This piece guides and wipes the rod where it leaves an actuator, and is the rod's front stop. Take its front face as zero.

The housing offers a 32 mm seat, 7 mm deep, then a 28 H8 bore with two keyways, 6.2 mm wide with 0.4 mm corner radii and reaching 31.2 mm across; these must be closed off from the front. A snap ring with a 28.6 mm inside bears on the front face. The rod is 19.97 mm and slides at up to 300 mm/s. Use a 20 x 23 x 12 lined bush, pressed into an H7 seat, and a 20 x 26 wiper for a 4 mm ISO 6195-C groove, whose lip reaches 1.5 mm ahead of the groove. The piece may reach 20 mm back.

A hand on the rod loads the bush with about 620 N. A damper ring, 22.8 to 26.5 mm across, strikes the rear face with 1.9 kN. Dusty air; 1,500 a year.

Bush and wiper must be concentric with the housing, so pilot, bush seat and wiper groove are turned in one chucking from 6061-T6, then anodised.

The pilot is 27.93 mm: 0.04 mm of play in the bore, and 0.03 mm for the swelling that the pressed bush causes. The flange, 31.8 x 7 mm, fills the seat between shoulder and snap ring. It covers the keyways by 0.3 mm at mid-width, but by only 0.06 mm at their corners, which lie on 31.68 mm. The pilot's play lets it shift by 0.02 mm, and by nearly 0.04 mm in the largest H8 bore, so the corners stay closed. A 31.7 mm flange would cover them by only 0.01 mm, and the shift would open a sliver there to the dust. At 31.8 mm the flange still clears the seat by 0.1 mm a side.

The wiper groove starts 1.2 mm behind the face. Its throat narrows from 22.5 to 21.4 mm along the lip, which leaves little room for dirt, and the lip stands 0.3 mm out. A 1.3 mm wall separates the groove from the bush seat, with a 20.6 mm bore that the rod never touches.

The bush ends flush at 18.5 mm. On 20 x 12 mm the hand's load is 2.6 MPa. The damper strikes mainly the solid ring around it.

The model, in build123d:

```python
"""Rod cartridge. Centres in the body's bore; its flange lies between the shoulder and the snap ring, and closes the keyways."""

from build123d import *

FIT = 0.04  # play of a spigot, off the shaft
EDGE = 0.3
BORE_D = 28  # of the housing, broached H8 with its keyways
CARTRIDGE_MOUTH = 21.4
CARTRIDGE_FLANGE_D, CARTRIDGE_FLANGE_L, CARTRIDGE_BORE = 31.8, 7, 20.6  # the keyways' corners lie on 31.68
CARTRIDGE_D = BORE_D - FIT - 0.03  # the bush swells it by 0.03
WIPER_AT, WIPER_D, WIPER_GROOVE_L, WIPER_THROAT = 1.2, 26, 4, 22.5  # ISO 6195-C groove for a 20 rod
BUSH_D = 23
BUSH_L = 12
BUSH_AT = 6.5
CARTRIDGE_L = BUSH_AT + BUSH_L
BASED = (Align.CENTER, Align.CENTER, Align.MIN)


def across(y):
    """The plane across the centreline at y: x to the right, z up, its normal forward."""
    return Plane.XZ.offset(-y)


def shaft(d, y0, y1, x=0, z=0, mode=Mode.ADD):
    with Locations(across(y1) * Pos(x, z)):
        Cylinder(d / 2, y1 - y0, align=BASED, mode=mode)


def bore(d, y0, y1, x=0, z=0):
    shaft(d, y0, y1, x, z, Mode.SUBTRACT)


def rims(builder, *places):
    """The round edges about the centreline at these (diameter, y)."""
    circles = builder.edges().filter_by(GeomType.CIRCLE)
    return [e for d, y in places for e in circles if abs(e.radius - d / 2) < 1e-4 and (e.arc_center - Vector(0, y, 0)).length < 1e-4]


def half_section(*points):
    """A section to revolve about y, through these (diameter, y)."""
    with BuildSketch(mode=Mode.PRIVATE) as section:
        Polygon(*[(d / 2, y) for d, y in points], align=None)
    return section.sketch


with BuildPart() as cartridge:
    shaft(CARTRIDGE_FLANGE_D, 0, CARTRIDGE_FLANGE_L)
    shaft(CARTRIDGE_D, 0, CARTRIDGE_L)
    bore(CARTRIDGE_BORE, 0, CARTRIDGE_L)
    bore(WIPER_D, WIPER_AT, WIPER_AT + WIPER_GROOVE_L)
    # the groove's throat narrows along the wiper's lip, which stands out of the face
    revolve(half_section((0, 0), (CARTRIDGE_MOUTH, 0), (WIPER_THROAT, WIPER_AT), (0, WIPER_AT)), Axis.Y, mode=Mode.SUBTRACT)
    bore(BUSH_D, BUSH_AT, CARTRIDGE_L)
    chamfer(rims(cartridge, (CARTRIDGE_FLANGE_D, 0), (CARTRIDGE_D, CARTRIDGE_L), (BUSH_D, CARTRIDGE_L)), EDGE)

result = cartridge.part
```
